Where a robot's harness enters a joint, it must be tied down so that only the free length beyond moves. We need a holder for that, screwed to a flat pad inside the arm, 14 × 26 mm in the shoulder and 20 × 26 mm in the upper arm. The pad has two M4 threads 16 mm apart, in a line 6 mm from the long edge that faces away from the harness.

The harness, a braided bundle about 16 mm thick, runs parallel to the line through the two threads, about 25 mm to one side of it and 21 mm above the pad. A cover leaves 30 mm of height. As the joint turns, the harness tugs with up to 10 N in any direction. Cable ties must go on and come off with the holder in place, and nothing may cut the braid. Each arm takes two, so 800 a year.

Ten newtons and plain cable ties call for a bent strip: 1.5 mm DC01, laser-cut, tumbled, bent once and zinced.

The foot is 12 × 26 mm with two 4.5 mm holes. From it an 8 mm stem runs out to the side and turns up, its outer face 18 mm from the screws. That puts it against the side of a 16 mm bundle whose middle is at 26 mm, a millimetre further out than the brief's rough 25. At the top the stem carries a cross bar, 26 mm long and 6 mm high, parallel to the harness. Ties go round the bar at two places, or round the stem, where the bar keeps them from slipping off. The bar's corners are rounded for the braid, but a rounded outline alone would leave the edges of its faces square from the laser, and the harness lies across them at both ends of the bar, where they could cut the braid. So all edges are rounded to at least 0.3 mm, by tumbling the blanks before they are bent and zinced. The model shows this on the bar only.

It is 24 mm high, inside the 30 mm under the cover. The worst pull of 10 N is a slanting one, square to the line from the stem's root at the foot to the middle of the harness. That line runs 20 mm out and 21 mm up, so the lever is 29 mm and the flat stem is bent with about 0.29 N·m; on 8 × 1.5 mm with rounded edges that is 98 MPa, which mild steel takes.

The model, in build123d:

```python
"""Cable bracket."""

from build123d import *

Y = Vector(0, 1, 0)
RIGHT, LEFT = -1, 1
BOTH = (RIGHT, LEFT)
CLEAR = {2.5: 2.9, 3: 3.4, 4: 4.5, 5: 5.5, 6: 6.6}
BRACKET_T, BRACKET_W, BRACKET_H, BRACKET_PITCH, BRACKET_HEEL, BRACKET_STEM, BRACKET_BAR = 1.5, 26, 24, 16, 6, 8, 6
SHORT_REACH = 18
BRACKET_EDGE = 0.3  # least radius of all edges, tumbled before bending; drawn only on the bar, where the harness lies
BRACKET_HOLES = [(0, s * BRACKET_PITCH / 2) for s in BOTH]


def block(x, y, z):
    (x0, x1), (y0, y1), (z0, z1) = sorted(x), sorted(y), sorted(z)
    return Solid.make_box(x1 - x0, y1 - y0, z1 - z0, Plane((x0, y0, z0)))


def bent_leg(root, t, width, length, way):
    """A strip that leaves a sheet at x = root and turns up (1) or down (-1), inner radius t; length is over the sheet's far face."""
    with BuildPart() as part:
        with BuildSketch(Plane.YZ.offset(root)):
            Rectangle(width, t, align=(Align.CENTER, Align.MIN))
        revolve(axis=Axis((root, 0, t / 2 + way * 1.5 * t), -way * Y), revolution_arc=90)
        add(block((root + t, root + 2 * t), (-width / 2, width / 2), (t / 2 + way * 1.5 * t, t / 2 + way * (length - t / 2))))
    return part.part


reach = SHORT_REACH
height = BRACKET_H
foot = (2 * BRACKET_HEEL, BRACKET_W, 2)
holes = BRACKET_HOLES

root = reach - 2 * BRACKET_T
with BuildPart() as bar:
    with BuildSketch(Plane.YZ.offset(reach)):
        with Locations((0, height - BRACKET_BAR / 2)):
            RectangleRounded(BRACKET_W, BRACKET_BAR, 2)
    extrude(amount=-BRACKET_T)
    fillet(bar.faces().filter_by(Axis.X).edges(), BRACKET_EDGE)
with BuildPart() as part:
    with BuildSketch():
        RectangleRounded(*foot)
        Rectangle(root, BRACKET_STEM, align=(Align.MIN, Align.CENTER))
        with Locations(*holes):
            Circle(CLEAR[4] / 2, mode=Mode.SUBTRACT)
    extrude(amount=BRACKET_T)
    add(bent_leg(root, BRACKET_T, BRACKET_STEM, height - BRACKET_BAR / 2, 1))  # ends inside the bar, below its rounded top
    add(bar.part)

result = part.part
```
